- Travels along a spindle threaded M14 x 2, right hand, and draws the two ends of a steel band that tightens round an oil filter.
- Datum: the spindle's axis. The band's legs run on opposite sides of it and enter a saddle through windows that lie 12 to 17 mm from the axis.
- Band ends: 14.3 mm wide, 0.3 mm thick, each held by one M6 x 8 hexagon screw on a washer 12 mm across and 1.6 mm thick. The screw tips must clear the turning thread by 0.5 mm.
- The band keeps this part from turning.
- Stops: a 14 mm collar at one end of the thread, a 17.5 mm knob nose at the other. Thread length 100 mm, travel at least 80 mm.
- Pull: 1,250 N in use, 2,000 N at worst, shared by both legs.
- Greased; oil and damp around it.
- 10,000 a year, at low cost.

The screws set the size. Under the head, washer and band take 1.9 mm, so 6.1 mm of each screw enters the nut. To keep its tip 0.5 mm off a 14 mm thread, the flats must be at least 27.2 mm apart. I make them 27.5 mm, which leaves 0.65 mm, gives about one diameter of M6 thread, and puts the legs 13.9 mm from the axis, in line with the windows.

A hexagon of that size, with its corners rounded, has flats 15.4 mm wide, enough for the band. The length of 13 mm carries the 12 mm washer and leaves 87 mm of travel.

A hexagon is also what cold forming makes cheaply, so the blank is formed and pierced in C10C steel, cross drilled and tapped M6, then bored and threaded. Zinc plating keeps off the damp. The countersinks are 1.3 mm deep, so that the nut closes partly over the collar before it stops.

The model, in FreeCAD:

```python
"""Nut. A hexagon with rounded corners; the band's ends are screwed to two of its flats."""

import FreeCAD as App
import Part
from FreeCAD import Vector
from math import atan2, cos, pi, radians, sin, tan

OVERCUT = 0.1
PITCH = 2
THREAD_ANGLE = 60
NUT_BORE, NUT_ROOT_D, NUT_ROOT_FLAT = 12, 14.2, 0.25
SCREW_D = 6
NUT_AF, NUT_L, NUT_D, NUT_FACE_D, NUT_CHAMFER_L, NUT_BLEND_R = 27.5, 13, 31.5, 26.5, 2.2, 3
NUT_SINK = 1.3


def thread_grooves(root_d, flat, open_d, start, turns):
    """The turns of a right-hand vee groove along z, from its flat root out to open_d."""
    wide = flat + abs(open_d - root_d) * tan(radians(THREAD_ANGLE / 2))
    corners = [(root_d / 2, -flat / 2), (open_d / 2, -wide / 2), (open_d / 2, wide / 2), (root_d / 2, flat / 2)]
    profile = Part.makePolygon([Vector(x, 0, z) for x, z in corners + corners[:1]])
    helix = Part.makeLongHelix(PITCH, turns * PITCH, root_d / 2, 0)
    groove = Part.Wire(helix).makePipeShell([profile], True, True)
    return groove.translated(Vector(0, 0, start))


def mirrored(points):
    """The same points below the XY plane, in reverse order."""
    return [Vector(p.x, p.y, -p.z) for p in reversed(points)]


half, bore = NUT_L / 2, NUT_BORE / 2
slope = atan2((NUT_D - NUT_FACE_D) / 2, NUT_CHAMFER_L)
blend_x = NUT_D / 2 - NUT_BLEND_R
blend_z = half - NUT_CHAMFER_L - NUT_BLEND_R * tan(slope / 2)
blend = [
    Vector(blend_x + NUT_BLEND_R * cos(a), 0, blend_z + NUT_BLEND_R * sin(a))
    for a in (0, slope / 2, slope)
]
upper = [
    blend[-1],
    Vector(NUT_FACE_D / 2, 0, half),
    Vector(bore + NUT_SINK, 0, half),
    Vector(bore, 0, half - NUT_SINK),
]
lower_blend = mirrored(blend)
section = Part.Wire([
    Part.Arc(*blend).toShape(),
    Part.makePolygon(upper + mirrored(upper)),
    Part.Arc(*lower_blend).toShape(),
    Part.LineSegment(lower_blend[-1], blend[0]).toShape(),
])

nut = Part.Face(section).revolve(Vector(0, 0, 0), Vector(0, 0, 1), 360)

corner_r = NUT_AF / cos(radians(30)) / 2
hexagon = Part.makePolygon(
    [Vector(corner_r * cos(k * pi / 3), corner_r * sin(k * pi / 3), -half) for k in (0, 1, 2, 3, 4, 5, 0)]
)
nut = nut.common(Part.Face(hexagon).extrude(Vector(0, 0, NUT_L)))
nut = nut.cut(thread_grooves(NUT_ROOT_D, NUT_ROOT_FLAT, NUT_BORE - OVERCUT, -half - PITCH, NUT_L // PITCH + 2))
nut = nut.cut(
    Part.makeCylinder(SCREW_D / 2, 2 * NUT_AF, Vector(0, -NUT_AF, 0), Vector(0, 1, 0))
)  # tapped M6 from both flats

result = nut
Part.show(result)
```
